The closing spring of a circuit breaker pulls upward on a crosswise member near the floor of the frame. Fitters hook the spring on slack. An M10 screw then forces the member's left end down, which stretches the spring.

Distances run from the inside of the frame's left wall:
- 0 to 20 mm: a block with an upright slot 20.4 mm wide. The screw presses the left end down this slot by about 31 mm and then holds it there.
- 76 mm: the middle of the spring's hook, of 11 mm round wire. It must not wander sideways.
- 150 to 156 mm: a plate with a slot 20.4 mm wide. The right end bears up against the slot's end and rocks there while the screw is turned. It must not slip out.

The spring pulls with 430 to 2780 N, through 10,000 operations. The cabinet is dry. We need 2,000 a year.

This is a beam held down at both ends and pulled up between them, and during assembly it is also a lever. A plain round bar does both, since it can rock in its slots. I turn it from 20 mm bright S355 bar and zinc-plate it.

The hook lies in a groove 8 mm wide and 0.75 mm deep, which keeps it at 76 mm. The 11 mm wire still reaches the groove's floor. This is also the most heavily loaded section. The screw holds 2780 x 77 / 143 = 1.5 kN at a distance of 66 mm, which makes 99 N m. On 18.5 mm diameter that is 99,000 / 622 = 159 MPa, under half of the steel's yield strength.

The bar is 160 mm long, so it stands 4 mm past the plate. With its left end still 31 mm up it leans 12 degrees and spans only 156.4 mm, which still fills the plate's slot. Both ends are chamfered, and the right one has a centre hole.

CAD program (CadQuery, mm):

```python
"""Anchor bar. A lever: the closing spring is hooked on slack, and the jack screw then presses the bar's left end down."""

import cadquery as cq

SIDE_X = 292
FRAME_T = 4
INSIDE_X = SIDE_X - FRAME_T
OUT_IN = 132
CLOSING_SPRING_X = -212
ANCHOR_D = 20
ANCHOR_GROOVE = 18.5


def bar(d, start, end, edge=0.5):
    """Round bar with both ends chamfered."""
    return (
        cq.Workplane("XY", origin=(0, 0, start))
        .circle(d / 2)
        .extrude(end - start)
        .faces("<Z or >Z")
        .edges()
        .chamfer(edge)
    )


def groove(d, start, width):
    return cq.Workplane("XY", origin=(0, 0, start)).circle(d / 2 + 4).circle(d / 2).extrude(width)


def centre_hole(end, out=1):
    return (
        cq.Workplane("XZ")
        .polyline([(0, end - 2 * out), (1.15, end), (0, end)])
        .close()
        .revolve(360, (0, 0, 0), (0, 1, 0))
    )


length = INSIDE_X - OUT_IN + 4
result = (
    bar(ANCHOR_D, 0, length)
    .cut(groove(ANCHOR_GROOVE, INSIDE_X + CLOSING_SPRING_X - 4, 8))  # for the hook of the closing spring
    .cut(centre_hole(length))
)
```
